- Holds a gauge's pressure foil at its rim, limits its travel, and carries the lever and pointer movement.
- Datum: stud axis and the foil's front face, z forward; x runs along the crank.
- Foil: Ø19.16 x 0.08, free inside Ø18, wave crests 0.33 high. Behind it is a 316L lip, Ø18.4 to Ø19.16, to be joined with no lap open to the gas.
- Stud: foot Ø4 x 0.4, stem Ø1.46; must stop 0.41 mm forward.
- Crank: Ø1.6, 15.8 long, axis at y = -1.6, z = 3.3. A Ø0.8 feeler reaches from it to the stud. A Ø0.8 arm at x = 6.06 rises from it to the movement and swings between 1° and 21° from z, toward -y.
- Two M2 x 0.25 pivot screws on the crank's axis, adjusted from outside.
- Movement: seats at z = 5.1. Ø1.98 dowels, 1.1 long, at ±(2.46, 6.77); M1.6 screws at ±(1.72, -7.54).
- Proof pressure 0.3 MPa on the foil: 76 N.
- Surrounding bore: Ø23; dry air, -5 to 40 °C.
- 3,000 a year.

One piece holds foil, stud and crank, so their positions don't depend on a stack of parts. It is turned from 316L to weld to the lip, then milled, reamed and tapped.

The recess is 0.81 mm deep at the centre: 0.4 mm for the foot plus 0.41 mm of travel. From there a cone falls to 0.38 mm at the edge. Under overload the wave crests land on it, so the foil doesn't carry proof pressure alone.

A skirt 0.3 mm thick centres foil and lip, and one laser seam through it fuses all three. The land starts at 18 mm, inside the lip, and keeps forward bending off the seam. The 22 mm flange begins 1.2 mm up, clear of the laser beam.

The crank lies in a groove 2.5 mm wide and 2.9 mm deep, with 0.3 mm below it. A short branch takes the feeler. Under this branch 1.39 mm of 1.5 mm bore remains to guide the stem. The pivot screws' threads run in from the rim.

The part in OpenSCAD (millimetres):

```openscad
// Backing plate.

$fn = 96;
eps = 0.01;

EDGE = 0.2;
CELL_D = 19.2;
FREE_D = 18;
OVERLOAD = 0.41;
FOOT_T = 0.4;
GUIDE_D = 1.5;
BACKING_D = 22;
BACKING_T = 5.1;
SKIRT_D = 19.8;
SKIRT_L = 0.4;
BEAM_ROOM = 1.2;
RECESS_H = FOOT_T + OVERLOAD;
STOP_D = 5;
CONE_EDGE_H = 0.38;
CRANK_L = 15.8;
THROW = 1.6;
BED_TURN = 20;
CRANK_H = 3.3;
BED_W = 2.5;
BED_L = CRANK_L + 2 * EDGE;
BED_DEPTH = 2.9;
CUP_SCREW_D = 2;
GROOVES = [
    [[(BED_W - BED_L) / 2, -THROW], [(BED_L - BED_W) / 2, -THROW]],  // crank
    [[0, EDGE - THROW], [0, 0]]                                      // feeler
];
PILLAR_Y = 7.2;
TENON_D = 2;
DOWEL_HOLE_L = 2.2;
PILLARS = [[0, PILLAR_Y], [0, -PILLAR_Y]];
SCREW_D = 1.6;
MOUNTS = [[4.2, -6.5], [-4.2, 6.5]];

module body() {
    rotate_extrude()
        polygon([
            [SKIRT_D / 2, -SKIRT_L],
            [SKIRT_D / 2, BEAM_ROOM],
            [BACKING_D / 2, BEAM_ROOM],
            [BACKING_D / 2, BACKING_T],
            [0, BACKING_T],
            // under overload the waves' crests land here
            [0, RECESS_H],
            [STOP_D / 2, RECESS_H],
            [FREE_D / 2, CONE_EDGE_H],
            // the skirt centres foil and weld lip; the land keeps the foil's bending off the seam
            [FREE_D / 2, 0],
            [CELL_D / 2, 0],
            [CELL_D / 2, -SKIRT_L]
        ]);
}

module slot(start, end, width) {
    hull()
        for (p = [start, end])
            translate(p) circle(d = width);
}

module through_hole(d) {
    translate([0, 0, -SKIRT_L - eps])
        cylinder(d = d, h = SKIRT_L + BACKING_T + 2 * eps);
}

difference() {
    body();

    translate([0, 0, BACKING_T - BED_DEPTH])
        linear_extrude(BED_DEPTH + eps)
            for (g = GROOVES)
                slot(g[0], g[1], BED_W);

    // M2 x 0.25 from both sides
    translate([0, -THROW, CRANK_H])
        rotate([0, 90, 0])
            cylinder(d = CUP_SCREW_D, h = BACKING_D + 2 * eps, center = true);

    through_hole(GUIDE_D);

    rotate([0, 0, -BED_TURN]) {
        for (p = MOUNTS)
            translate(p) through_hole(SCREW_D);
        for (p = PILLARS)
            translate([p[0], p[1], BACKING_T - DOWEL_HOLE_L])
                cylinder(d = TENON_D, h = DOWEL_HOLE_L + eps);
    }
}
```
